Two identical pieces, 800 a year in all, close round the ends of a valve's stem and spindle so that the turning spindle can lift the sliding stem. The datum is the mid-plane between the two ends. Below it the stem has a 38 mm head from -9 to -1 mm, then a 30 mm waist with flats 24 mm apart down to -21 mm, where it widens to 38 mm again. Above it the spindle has a 35 mm head from 1 to 8.7 mm, then a 27 mm waist up to 21 mm. Left and right, parallel to the flats, stand fixed vertical ribs 12 mm thick, their edges 52 mm from the axis; they must keep stem and pieces from turning against 170 N m of drag. The pull is up to 87 kN, and the spindle must never be clamped. Other pieces limit the height to 28 mm below the datum and 20 mm above it.

Each half is sand cast in ductile iron, faced at the split, then bored bolted to its partner. The halves meet without a gap, so tight screws can't pinch the spindle.

Together they form a collar 58 mm across and 34 mm high, with an 18 mm cavity for both heads. The lips are 8 mm thick, and 87 kN shears the upper one at about 100 MPa. Its 28 mm bore leaves the spindle 0.5 mm a side. The lower lip has a slot of 30.4 × 24.2 mm that keys the stem by its flats.

Ears reach out 56 mm and fork round the ribs by about 4 mm, with 1.5 mm of play. The drag loads each with about 1,600 N. M8 screws pass through them 39 mm from the axis.

The spindle's head bears on only 346 mm², or 250 MPa at the worst pull. Packed with grease, that is for rare use and needs a test.

CAD program (FreeCAD, mm):

```python
"""Coupling half. Bolted face to face, the halves leave the spindle free in their upper lip, and key the stem to the yoke's ribs."""

import math
import FreeCAD as App
import Part
from FreeCAD import Vector

DRAFT = 2
RIB_T = 12
RIB_HALF = 52
HEAD_H = 8
STEM_WAIST_D = 30
STEM_FLATS = 24
BUTTON_PROUD = 2
COUPLING_R, COUPLING_H = 29, 34
CAGE_D, CAGE_H, LIP_BORE, KEY_PLAY = 39.5, 2 * HEAD_H + BUTTON_PROUD, 28, 0.2  # inside the coupling
EAR_X = 39
EAR_R = 13
EAR_T = 12
EAR_HOLE = 9
EAR_SPOT = 18
FORK_LAP, FORK_PLAY = 4, 1.5  # the ears' tips fork round the yoke's ribs
FORK_X, FORK_Y, EAR_TIP = RIB_HALF - FORK_PLAY, RIB_T / 2 + FORK_PLAY, RIB_HALF + FORK_LAP


def yz_face(x, points):
    """A flat face across the x axis, from its (y, z) corners."""
    corners = [Vector(x, y, z) for y, z in points]
    return Part.Face(Part.makePolygon(corners + corners[:1]))


def coupling_blank():
    """Half a collar with two ears, on the +y side of its axis."""
    lean = COUPLING_R * math.tan(math.radians(DRAFT))
    collar = yz_face(
        -COUPLING_R,
        [(0, -COUPLING_H / 2), (COUPLING_R, lean - COUPLING_H / 2), (COUPLING_R, COUPLING_H / 2 - lean), (0, COUPLING_H / 2)],
    ).extrude(Vector(2 * COUPLING_R, 0, 0))
    collar = collar.common(Part.makeCylinder(COUPLING_R, COUPLING_H, Vector(0, 0, -COUPLING_H / 2)))

    ear_h = EAR_T + 1.5
    top_r = EAR_R - ear_h * math.tan(math.radians(DRAFT))
    end_x = EAR_TIP - EAR_R
    bar = yz_face(-end_x, [(0, -EAR_R), (ear_h, -top_r), (ear_h, top_r), (0, EAR_R)]).extrude(Vector(2 * end_x, 0, 0))
    tip = yz_face(end_x, [(0, 0), (ear_h, 0), (ear_h, top_r), (0, EAR_R)]).revolve(
        Vector(end_x, 0, 0), Vector(0, 1, 0), 180
    )
    ears = bar.multiFuse([tip, tip.rotated(Vector(0, 0, 0), Vector(0, 1, 0), 180)]).removeSplitter()
    top = max(ears.Faces, key=lambda f: f.CenterOfMass.y)
    ears = ears.makeFillet(2, top.Edges)

    # a fillet all along the seam of collar and ears
    blank = collar.fuse(ears).removeSplitter()
    seam = [
        e
        for e in blank.Edges
        if COUPLING_R - 4 < abs(e.CenterOfMass.x) < COUPLING_R + 0.01 and abs(e.CenterOfMass.z) < EAR_R + 1
    ]
    return blank.makeFillet(2, seam)


key_x, key_y = STEM_WAIST_D + 2 * KEY_PLAY, STEM_FLATS + KEY_PLAY

half = coupling_blank()
half = half.cut(Part.makeCylinder(CAGE_D / 2, CAGE_H, Vector(0, 0, -CAGE_H / 2)))
half = half.cut(Part.makeCylinder(LIP_BORE / 2, COUPLING_H))
half = half.cut(Part.makeBox(key_x, key_y, COUPLING_H, Vector(-key_x / 2, -key_y / 2, -COUPLING_H)))
for side in (-1, 1):
    fork = Part.makeBox(
        2 * EAR_R, 2 * FORK_Y, COUPLING_H, Vector(side * (FORK_X + EAR_R) - EAR_R, -FORK_Y, -COUPLING_H / 2)
    )
    hole = Part.makeCylinder(EAR_HOLE / 2, 3 * EAR_T, Vector(side * EAR_X, -EAR_T, 0), Vector(0, 1, 0))
    spot = Part.makeCylinder(EAR_SPOT / 2, EAR_T, Vector(side * EAR_X, EAR_T, 0), Vector(0, 1, 0))
    half = half.cut(fork).cut(hole).cut(spot)

result = half.removeSplitter()
Part.show(result)
```
